In a robot's wrist, a small motor drives a strain wave gear directly. The gear's cam has no bearing but the motor's, so this part must hold both on one axis.

- Motor: 30 h6 pilot, 2.5 mm high; 38 mm frame with four M3 clearance holes on a 45 mm circle. The corners of its flange reach 26 mm from the axis.
- Gear: 30 h6 pilot, 1.8 mm high, on its back; outer ring 70 mm across with eight M3 clearance holes on a 64 mm circle. Long screws from the motor's side clamp it to a nose ring in front.
- The motor's 20 mm shaft must end 14.5 mm inside the gear's back face.
- All sits in a 70 mm bore that only the gear may touch.
- Gear grease must not leak out between motor and gear.
- Motor torque 0.16 N m, motor mass 0.48 kg; 300 a year.

One through bore of 30 H6 takes both pilots, so motor and gear are centred on each other whatever the outside of the disc does. The pilots are too short to hold them square: the two faces do that, and must be parallel within 0.02 mm, which moves the shaft's end by no more than 0.02 / 69.5 x 20 = 0.006 mm. That makes it a turned part, in 6061-T6, anodised with the bore masked.

The shaft fixes the thickness: 20 - 14.5 = 5.5 mm. The pilots fill 2.5 + 1.8 of this, and the 1.2 mm between them squeezes an O-ring of 1.5 mm cord by 20%. This keeps the grease in without a groove.

The outside is 69.5 mm, 0.25 mm clear of the wrist's bore all round, so it cannot pull the gear off centre.

Four M3 threads on the 45 mm circle hold the motor. The eight long screws have their heads sunk 3 mm from the motor's side, outside the reach of the motor's corners. Their 8 mm counterbores break out through the edge, but the 5.5 mm heads reach no further than that edge. The loads are small, and 2.5 mm of metal under the heads is enough.

The part in FreeCAD (millimetres):

```python
"""Motor flange of axis 6, the robot's last. z is measured from the wrist's centre: the motor's side is at 42.5, the gear's at 48."""

import math
import FreeCAD as App
import Part
from FreeCAD import Vector

CLEARANCE = {3: 3.4}


def polar(radius, angle):
    return (radius * math.cos(math.radians(angle)), radius * math.sin(math.radians(angle)))


def ring(diameter, count):
    """A bolt circle; it straddles the axes."""
    return [polar(diameter / 2, 180 / count + 360 * k / count) for k in range(count)]


def holes(start, end, d, points):
    return [Part.makeCylinder(d / 2, end - start, Vector(x, y, start)) for x, y in points]


MOTOR_PILOT, MOTOR_CIRCLE, MOTOR_SCREW = 30, 45, 3  # axis 6
REDUCER_OUTER, REDUCER_OUTER_CIRCLE, REDUCER_SCREW, REDUCER_COUNT = 70, 64, 3, 8

MOTOR6_X, REDUCER6_X = 42.5, 48
SPIGOT6 = REDUCER_OUTER / 2 - 0.25
MOTOR_FLANGE_PROFILE = [(MOTOR_PILOT / 2 + 0.3, MOTOR6_X), (SPIGOT6 - 0.5, MOTOR6_X), (SPIGOT6, MOTOR6_X + 0.5), (SPIGOT6, REDUCER6_X),
    (MOTOR_PILOT / 2 + 0.2, REDUCER6_X), (MOTOR_PILOT / 2, REDUCER6_X - 0.2), (MOTOR_PILOT / 2, MOTOR6_X + 0.3)]
reducer_holes = ring(REDUCER_OUTER_CIRCLE, REDUCER_COUNT)
MOTOR_FLANGE_CUTS = [
    *holes(MOTOR6_X - 1, MOTOR6_X + 3, 8, reducer_holes),
    *holes(MOTOR6_X + 2, REDUCER6_X + 1, CLEARANCE[REDUCER_SCREW], reducer_holes),
    *holes(MOTOR6_X - 1, REDUCER6_X + 1, MOTOR_SCREW, ring(MOTOR_CIRCLE, 4)),
]

points = [Vector(r, 0, z) for r, z in MOTOR_FLANGE_PROFILE]
profile = Part.Face(Part.makePolygon(points + points[:1]))
part = profile.revolve(Vector(0, 0, 0), Vector(0, 0, 1), 360)
for cut in MOTOR_FLANGE_CUTS:
    part = part.cut(cut)

result = part
Part.show(result)
```
